Two steel beams form the bed of a shop press. Near their ends, M20 tie rods draw them together, and a spacer on each rod keeps them apart.

- Gap to hold between the beams' flat faces: 209.6 mm. The posts between them are 206 mm deep, so the gap must not close.
- The holes for the rods are 21 mm.
- Each rod's axis lies 15.45 mm from the edge of a post. The bed slides up and down there and must not rub when it hangs straight.
- On the two upper spacers a 5 mm wire rope loops round the outside and lifts half of the empty bed, 705 N. The posts are channels, open towards the spacers, and the rope passes between their flanges.
- Say how hard the rods may be tightened.
- 800 a year; painted, dusty surroundings.

A length of 3/4 in pipe does this job: 26.9 mm outside with a 2.6 mm wall, in S235, sawn square to 209.6 mm.

- **Bore:** 21.7 mm slides over the M20 rod, and the wall still bears on the beam all round its 21 mm hole.
- **Outside:** its radius of 13.45 mm leaves 2 mm to the post. If the bed shifts sideways, the round pipe meets the post before the rod can. It also gives the rope a smoother and wider bend than the rod's thread would.
- **Tightening:** the pipe has 198 mm² of steel, which yields at 198 x 235 = 47 kN. An M20 rod can pull harder than that, so tighten the nuts to 80 N·m with a torque wrench. On dry threads that pulls about 80 / (0.2 x 0.020) = 20 kN, less than half of what the pipe bears; on oiled ones, with 0.12 in place of 0.2, it pulls 33 kN, still below the yield.

The model, in CadQuery:

```python
"""Bed spacer, standing on one end."""

import cadquery as cq

BED_GAP = 209.6
SPACER_D = 26.9
SPACER_T = 2.6

d = SPACER_D
wall = SPACER_T
length = BED_GAP

result = cq.Workplane("XY").circle(d / 2).circle(d / 2 - wall).extrude(length)
```
